A metal block full of microtubes sits flush in a heater and may still be hot. This rod screws into it so that a hand can lift it out. Origin at the centre of the block's top, z up, in mm.

- Block: M4 thread, 11 deep, with a 90° countersink 6.6 across.
- The nearest tube rims lie 3.6 from the axis; capped tubes reach z = 11.
- Hand end: a ball knob, 16 across, with an M4 thread 7.2 deep. The hand should stay at least 25 above the block.
- Load: 5 N lifting, and 5 N sideways at the ball.
- It must not wobble once screwed in by hand.
- It meets water, alcohol and temperatures up to 100 °C.
- One goes with each heater, 3,000 a year.

Stainless steel 303 turns and threads cleanly and doesn't rust in a wet laboratory. The rod is 6 mm bar, 45 mm long, with M4 at both ends. At 6 mm it passes between the tube rims with 0.6 mm to spare.

A thread alone would let it wobble, so a 45° shoulder behind the lower thread beds in the block's countersink and centres the rod. A relief 1.5 mm wide and 0.5 mm deep lets the thread run out before the shoulder, so the shoulder really seats. The tip then reaches 9.3 mm down, short of the end of the thread.

The relief is the weakest section, at 3 mm. If it took all of the 5 N side load, 39 mm from the ball's centre, it would see 5 × 39 / 2.65 = 74 MPa, well within the steel's yield.

The knob's underside stands 29.5 mm above the block. The rod's end inside the knob is 6.2 mm long, including a relief like the lower one.

CAD program (OpenSCAD, mm):

```openscad
// Lifter rod. M4 at both ends. The tip lies at z = 0; the cone behind it beds in the block's countersink.

$fn = 96;

LIFTER_D = 4;
ROD_D = 6;
ROD_L = 45;
ROD_THREAD = 6.5;
KNOB_THREAD = 6.2;
GROOVE_W = 1.5;
GROOVE_DEPTH = 0.5;
ROD_SEAT = ROD_THREAD + GROOVE_W;
CHAMFER = 0.5;
eps = 0.01;

r = LIFTER_D / 2;
shoulder = ROD_L - KNOB_THREAD;

module profile() {
    difference() {
        polygon([
            [0, 0],
            [r - CHAMFER, 0],
            [r, CHAMFER],
            [r, ROD_SEAT],
            [ROD_D / 2, ROD_SEAT + ROD_D / 2 - r],
            [ROD_D / 2, shoulder],
            [r, shoulder],
            [r, ROD_L - CHAMFER],
            [r - CHAMFER, ROD_L],
            [0, ROD_L]
        ]);
        for (z = [ROD_THREAD, shoulder])  // thread reliefs
            translate([r - GROOVE_DEPTH, z])
                square([GROOVE_DEPTH + eps, GROOVE_W]);
    }
}

rotate_extrude() profile();
```
